A glue melter of about 70 kg, filled, stands on a pedestal, 420 x 700 mm outside. Two identical pieces, the second given half a turn about the upright axis, form its four sides. They stand on a floor plate whose top lies 4.8 mm above the ground, and carry a top plate whose underside lies at 777 mm; both plates are steel, 3 to 5 mm thick. The pedestal is anchored through its floor plate in a dry factory hall. People lean on it and knock trolleys against it. With 400 cells a year, 800 pieces are needed.

Weight isn't the issue: 690 N on the whole outline of 1.9 mm sheet is less than 0.2 MPa. The sheet has to resist knocks and weld without burning through.

Each piece is an L, cut by laser from DC01 and bent once, with sides of 698.1 and 420 mm and a height of 772 mm. One wrap round all four sides would need a blank 2.2 m long, and its last bend would close round the brake's tool.

The long side is one sheet thickness short of 700 mm. Its free edge therefore butts against the inside of the other piece's short side, which gives two plain corner welds and lets one drawing serve both pieces. The bend's inside radius equals the sheet's thickness.

There are no holes, since the melter's fixings are in the top plate. The pieces are powder-coated after welding. Their cut edges are not yet broken, so the exposed upright ones need dressing by hand.

The model, in CadQuery:

```python
"""Pedestal wall."""

import cadquery as cq

COVER_SHEET = 3.04
PANEL_SHEET = 1.9
PEDESTAL = (420, 700, 780)
PEDESTAL_FLOOR = 4.76

t = PANEL_SHEET
x, y = PEDESTAL[0] / 2, PEDESTAL[1] / 2

# Sheet bent with an inside radius of one thickness
wall = (
    cq.Workplane("XY", origin=(0, 0, PEDESTAL_FLOOR))
    .moveTo(-x, t - y)
    .lineTo(-x, y - 2 * t)
    .tangentArcPoint((2 * t, 2 * t))
    .lineTo(x, y)
    .lineTo(x, y - t)
    .lineTo(-x + 2 * t, y - t)
    .tangentArcPoint((-t, -t))
    .lineTo(-x + t, t - y)
    .close()
    .extrude(PEDESTAL[2] - COVER_SHEET - PEDESTAL_FLOOR)
)

result = wall
```
